- The skull of a small robot: carries sensors and six covers. Two a year.
- Datum: middle of the nod axis, head level; x right, y forward, z up, in mm.
- Cradle below: flat top at z = 48, M3 threads at (±14,±9) in recesses 9.6 wide, 1 deep. A stalled servo puts 0.95 N m through them.
- Camera: board back at y = 40, lens at z = 20.5, M2 holes on 21 x 12.5, the upper two level with the lens. Lamps: x = ±26, z = 20.5, board backs at y = 50, two M2 holes each, 9 apart and 13 below the lamp's middle. Distance sensor: z = 34.8, back at y = 59, M2 holes 20 apart.
- The camera's mounts may reach 72 °C.
- Covers, 2 thick, take M2 screws at about (0,36,61), (±47,21,12), (0,62,-44), (±43,22,-10), (±47,8,23), (±46,-11,24), (0,-44,42), (±44,-25,8), (±45,11,-3), (±45,-15,-2).
- The neck's fork, 60 wide, enters from below and swings 27° each way.
- Three cables leave at the nape.

Heat picks the material. PLA softens at about 55 °C and the camera's mounts may reach 72 °C, so this is ABS, good to about 80 °C. It is printed upright with the printer's enclosure shut.

The form is a shell with a 2.8 mm wall, 2.8 mm under the covers' outer surface, which leaves them 0.8 mm of play. Seventeen flat-topped bosses with M2 inserts carry the covers.

A 3 mm bulkhead at y = 33 to 36 stands behind a window in the face. Posts 6.2 mm across rise from it to each board's own depth, and holes behind the boards pass their leads.

Four 9 mm posts drop 1 mm into the cradle's recesses, which locate them. A stall puts 0.95/0.018 = 53 N on each pair of screws, which go in from above.

The underside is open for the fork. A short skirt round the nape has a slot for the cables' tie. The rear rim is level, so that it prints cleanly on its supports, which come out through the neck.

The model, in FreeCAD:

```python
"""Head structure."""

import math
import FreeCAD as App
import Part
from FreeCAD import Vector

BOSS_SEAT = 2.5  # where a cover's pad meets the structure's boss
STRUCTURE_DEPTH = 2.8
BOSS_D = 7
BOSS_LENGTH = 6.5
INSERT_LENGTH = 4  # brass heat-set inserts, in holes of d + 1
CLEARANCE = {2: 2.4, 2.5: 2.9, 3: 3.4}
COUNTERBORE = {2: 4.3, 3: 6.2}
PLAY = 0.3  # a side, round what is pushed into a printed pocket
NOD_POSE = 22
HEAD_ROWS = [  # about the nod axis, with the head level
    (-44, 6, 66, 56, 2.2, 2.3, 61), (-42, 21, 70, 31, 2.2, 2.4, 46), (-33, 35, 73.5, -2, 2.2, 2.6, 28), (-17, 42.5, 77, -34, 2.4, 2.9, 11.5),
    (1, 47, 75.5, -50, 2.6, 2.9, 2), (21, 47.5, 69, -54, 2.8, 2.7, 2.5), (39, 45, 62.5, -48, 3.1, 2.6, 5), (53, 40.5, 47.5, -31, 3.2, 2.6, 9.5),
    (62, 28.5, 33.5, -9, 3.2, 2.7, 14), (64, 6, 20.5, 10.5, 2.7, 2.6, 15.5)]
NECK_OPENING_LINE = [(0, -46, -3), (20, -44, -3), (32, -38, -4), (41, -24, -5), (44, -8, -5), (44.5, 14, -6, 3), (42, 18, -16), (39, 23, -25), (34.5, 30, -32), (28, 42, -37.5),
                     (16, 50, -41.5), (0, 52, -42.5)]
SKIRT_ROWS = [(0, 42.3, -29, 16), (-7, 38, -28, 13), (-20.5, 35, -26.5, 10)]  # the black skirt under the ears: z, half width, y of the nape, its corners
SKIRT_FRONT, SKIRT_ROOM = 20, (32.5, -24, 7)
SKIRT_CORNER = [(23, -30.5), (30.5, -24.5), (38, -22), (38, -30.5)]  # cut off the nape's lower corners: (x, z), with the head raised
NAPE_NOTCH = dict(x=21.5, width=11, top=-5)  # lets the cables down behind the fork
FACE_SCREWS = [(0, 36.5, 61), (47, 21, 12)]
JAW_SCREWS = [(0, 62, -44), (43.5, 22.5, -10.5)]
CROWN_SCREWS = [(47, 8.5, 23.5), (46, -11.5, 24)]
REAR_SCREWS = [(0, -44.5, 42), (44.5, -25.5, 8.5)]
EAR_SCREWS = [(45.5, 11.5, -3.5), (45, -15, -1.8)]
EYE_X = 26
EYE_Z = 20.5
RANGER_Z = 34.8
HEAD_WALL, CHIN_FLOOR, REAR_RIM = 2.8, -35, -1
BULKHEAD_Y, BULKHEAD_THICKNESS, BULKHEAD_Z = 36, 3, (1, 46)
SENSOR_WINDOW = [(90, 45, 3, 31), (27, 45, 31, 45), (27, 52, 45, 55)]  # width, y of its back, z of its bottom and top
CAMERA_Y, LAMP_Y, RANGER_Y = 40, 50, 59  # backs of their boards
CAMERA_HOLES = [(x, z) for x in (-10.5, 10.5) for z in (0, -12.5)]  # 25 x 24 camera board: M2 on 21 x 12.5
LAMP_HOLES = [(-4.5, -13), (4.5, -13)]
RANGER_HOLES = [(-10, 0), (10, 0)]
CRADLE_TOP = 48
CRADLE_SCREWS = [(x, y) for x in (-14, 14) for y in (-9, 9)]
CRADLE_BOSS_D, CRADLE_SPIGOT, CRADLE_SCREW_Z = 9, 1, 51
TIE_SPAN, TIE_LOOP, TIE_STRAP = 6, 9.5, (1, 2.5)
NAPE_TIE_X = -15


def faired(rows, steps):
    """More rows between the given ones, on a smooth curve through them."""
    poles = list(rows)
    for _ in range(20):
        for i in range(1, len(rows) - 1):
            poles[i] = [(6 * v - a - b) / 4 for v, a, b in zip(rows[i], poles[i - 1], poles[i + 1])]
    return [[(1 - t) * a + t * b + t * (1 - t) * ((2 - t) * (p - a) + (1 + t) * (q - b)) for a, b, p, q in zip(rows[i], rows[i + 1], poles[i], poles[i + 1])]
            for i in range(len(rows) - 1) for t in (k / steps for k in range(steps))] + [rows[-1]]


def quadrant(z, half, end, fullness, mid, count):
    """Points of a quarter section, from the widest line round to the centre plane."""
    swell = 3 / (2 + math.cos(math.pi / 2 / count))
    turns = [(math.cos(k * math.pi / 2 / count), math.sin(k * math.pi / 2 / count)) for k in range(count + 1)]
    return [Vector(half * c * r, mid + (end - mid) * s * r, z) for c, s in turns for r in [swell * (abs(c) ** fullness + s ** fullness) ** (-1 / fullness)]]


def both_sides(half):
    """A closed ring from its right half, which starts and ends on the centre plane."""
    return [*half, *((-x, *rest) for x, *rest in map(tuple, half[-2:0:-1]))]


def closed_curve(points):
    """A smooth closed curve along the points."""
    curve = Part.BSplineCurve()
    knots = [float(k) for k in range(len(points) + 1)]
    curve.buildFromPolesMultsKnots(points, [1] * len(knots), knots, True, 3)
    return Part.Wire([curve.toShape()])


def lofted(rings, depth):
    """The solid through the rings of points, its surface moved inward by depth."""
    sections = []
    for k, ring in enumerate(rings):
        below, above, moved = rings[max(k - 1, 0)], rings[min(k + 1, len(rings) - 1)], []
        for i, p in enumerate(ring):
            along = (p - ring[i - 1]).normalize() + (ring[(i + 1) % len(ring)] - p).normalize()
            inward = along.cross(above[i] - below[i]).normalize()
            moved.append(p - inward * (depth * 2 / along.Length))
        if k in (0, len(rings) - 1):
            level = sum(p.z for p in moved) / len(moved)
            moved = [Vector(p.x, p.y, level) for p in moved]
        sections.append(closed_curve(moved))
    return Part.makeLoft(sections, True, False, False, 8)


def rounded_body(rows, depth=0, steps=3, count=8):
    halves = [quadrant(z, half, back, rear, mid, count)[::-1] + quadrant(z, half, front, fore, mid, count)[1:] for z, half, front, back, fore, rear, mid in faired(rows, steps)]
    return lofted([[Vector(p) for p in both_sides(half)] for half in halves], depth)


def head_skin(depth=0):
    return rounded_body(HEAD_ROWS, depth)


def wedge(line, apex, axis, reach=170):
    """All that lies within an outline on the skin as seen from a point inside the body, so that the opening's edge stands about square to the skin."""
    apex, axis, points = Vector(apex), Vector(axis).normalize(), [Vector(p[:3]) for p in line]

    def leg(i, j):
        j %= len(line)
        own, other = (min(line[k][3] / (points[j] - points[i]).Length, 0.5) if len(line[k]) > 3 else None for k in (i, j))
        return points[i] + (points[j] - points[i]) * (own or 1 - (other or 0.5))

    def far(*poles):
        depths = [(p - apex).dot(axis) / reach for p in poles]
        curve = Part.BezierCurve()
        curve.setPoles([apex + (p - apex) * (1 / depth) for p, depth in zip(poles, depths)])
        for i, depth in enumerate(depths):
            curve.setWeight(i + 1, depth)
        return curve.toShape()

    edges = [far(leg(i, i - 1), p, leg(i, i + 1)) for i, p in enumerate(points)]
    return Part.makeLoft([Part.Vertex(apex), Part.Wire(edges)], True, True)


def seat(skin, point):
    """The place on the skin nearest to the point, and the direction outward."""
    vertex = Part.Vertex(Vector(point))
    face = min(skin.Faces, key=lambda f: f.distToShape(vertex)[0])
    at = face.distToShape(vertex)[1][0][0]
    return at, face.normalAt(*face.Surface.parameter(at))


def seats(skin, points, sides=(1, -1)):
    return [seat(skin, (side * x, y, z)) for x, y, z in points for side in (sides if x else (1,))]


def sunk(places, depth):
    return [(at - out * depth, out) for at, out in places]


def insert_holes(places, d, spare=1, length=INSERT_LENGTH):
    """Holes for heat-set inserts of thread d, with room under the screw's tip."""
    return [Part.makeCylinder((d + 1) / 2, length + spare, at, out * -1) for at, out in places]


def u_section(z, half, nape, r, front):
    s = r * (1 - math.sqrt(0.5))
    left, right = Vector(-half, front, z), Vector(half, front, z)
    a, b = Vector(-half, nape + r, z), Vector(-half + r, nape, z)
    c, d = Vector(half - r, nape, z), Vector(half, nape + r, z)
    curves = [Part.LineSegment(left, a), Part.Arc(a, Vector(-half + s, nape + s, z), b), Part.LineSegment(b, c),
              Part.Arc(c, Vector(half - s, nape + s, z), d), Part.LineSegment(d, right), Part.LineSegment(right, left)]
    return Part.Wire([curve.toShape() for curve in curves])


FORWARD = Vector(0, 1, 0)  # out of the face
SENSOR_POSTS = [(Vector(x, y, z), FORWARD) for x, y, z in
                [(x, CAMERA_Y, EYE_Z + z) for x, z in CAMERA_HOLES]
                + [(eye + x, LAMP_Y, EYE_Z + z) for eye in (-EYE_X, EYE_X) for x, z in LAMP_HOLES]
                + [(x, RANGER_Y, RANGER_Z + z) for x, z in RANGER_HOLES]]

cavity = head_skin(STRUCTURE_DEPTH + HEAD_WALL)
cavity = cavity.cut(Part.makeBox(200, 200, 50, Vector(-100, -100, CHIN_FLOOR - 50)))
cavity = cavity.cut(Part.makeBox(100, BULKHEAD_THICKNESS, BULKHEAD_Z[1] - BULKHEAD_Z[0],
                                 Vector(-50, BULKHEAD_Y - BULKHEAD_THICKNESS, BULKHEAD_Z[0])))  # carries the sensors
cavity = cavity.cut([Part.makeCylinder(CRADLE_BOSS_D / 2, 20, Vector(x, y, CRADLE_TOP - CRADLE_SPIGOT)) for x, y in CRADLE_SCREWS])

structure = head_skin(STRUCTURE_DEPTH).cut(cavity)
structure = structure.cut(wedge(both_sides(NECK_OPENING_LINE), (0, 22, 12), (0, -0.15, -1)))
# the rear rim is level, to print on its supports
structure = structure.cut(Part.makeBox(100, 30, 10, Vector(-50, SKIRT_ROWS[0][2] - 30, REAR_RIM - 10)))

skirt = Part.makeLoft([u_section(z, half, nape, r, SKIRT_FRONT) for z, half, nape, r in SKIRT_ROWS], True, True)
skirt = skirt.cut(Part.Face(u_section(1, *SKIRT_ROOM, SKIRT_FRONT + 1)).extrude(Vector(0, 0, -25)))
for side in (1, -1):
    outline = [Vector(side * x, -40, z) for x, z in SKIRT_CORNER]
    corner = Part.Face(Part.makePolygon(outline + outline[:1])).extrude(Vector(0, 80, 0))
    corner.rotate(Vector(0, 0, 0), Vector(1, 0, 0), -NOD_POSE)
    skirt = skirt.cut(corner)
skirt = skirt.cut(Part.makeBox(NAPE_NOTCH["width"], 2 * TIE_LOOP, 20,
                               Vector(NAPE_NOTCH["x"] - NAPE_NOTCH["width"] / 2, SKIRT_ROOM[1] - TIE_LOOP, NAPE_NOTCH["top"] - 20)))
# Through the wall, for a cable tie's strap
slot_width, slot_height = TIE_STRAP[1] + 2 * PLAY, TIE_STRAP[0] + 2 * PLAY
skirt = skirt.cut(Part.makeBox(slot_width, 2 * TIE_LOOP, slot_height,
                               Vector(NAPE_TIE_X - slot_width / 2, SKIRT_ROWS[0][2] - TIE_LOOP, -TIE_SPAN - slot_height)))
structure = structure.fuse(skirt).removeSplitter()

# Window, posts and cable holes for camera, lamps and distance sensor
for width, y, bottom, top in SENSOR_WINDOW:
    structure = structure.cut(Part.makeBox(width, 40, top - bottom, Vector(-width / 2, y, bottom)))
structure = structure.fuse([Part.makeCylinder(3.1, at.y - BULKHEAD_Y + 1, at, out * -1) for at, out in SENSOR_POSTS]).removeSplitter()
structure = structure.cut(insert_holes(SENSOR_POSTS, 2))
back = BULKHEAD_Y - BULKHEAD_THICKNESS
cable_hole = Part.makeBox(13, BULKHEAD_THICKNESS, 24, Vector(-13 / 2, back, EYE_Z + 6 - 12))
cable_hole = cable_hole.makeFillet(2, [e for e in cable_hole.Edges if abs(e.Length - BULKHEAD_THICKNESS) < 0.001])
structure = structure.cut([cable_hole] + [Part.makeCylinder(7, BULKHEAD_THICKNESS, Vector(x, back, EYE_Z + 2), FORWARD) for x in (-EYE_X, EYE_X)])

# The cradle's screws go in from above, under the crown
for x, y in CRADLE_SCREWS:
    structure = structure.cut(Part.makeCylinder(COUNTERBORE[3] / 2, 20, Vector(x, y, CRADLE_SCREW_Z)))
    structure = structure.cut(Part.makeCylinder(CLEARANCE[3] / 2, 10, Vector(x, y, CRADLE_SCREW_Z - 10)))

# A flat-topped boss with an insert's hole under each cover screw
cover_seats = sunk(seats(head_skin(), FACE_SCREWS + JAW_SCREWS + CROWN_SCREWS + REAR_SCREWS + EAR_SCREWS), BOSS_SEAT)
structure = structure.fuse([Part.makeCylinder(BOSS_D / 2, BOSS_LENGTH, at, out * -1) for at, out in cover_seats])
structure = structure.cut(insert_holes(cover_seats, 2, 3)).removeSplitter()

result = structure
Part.show(result)
```
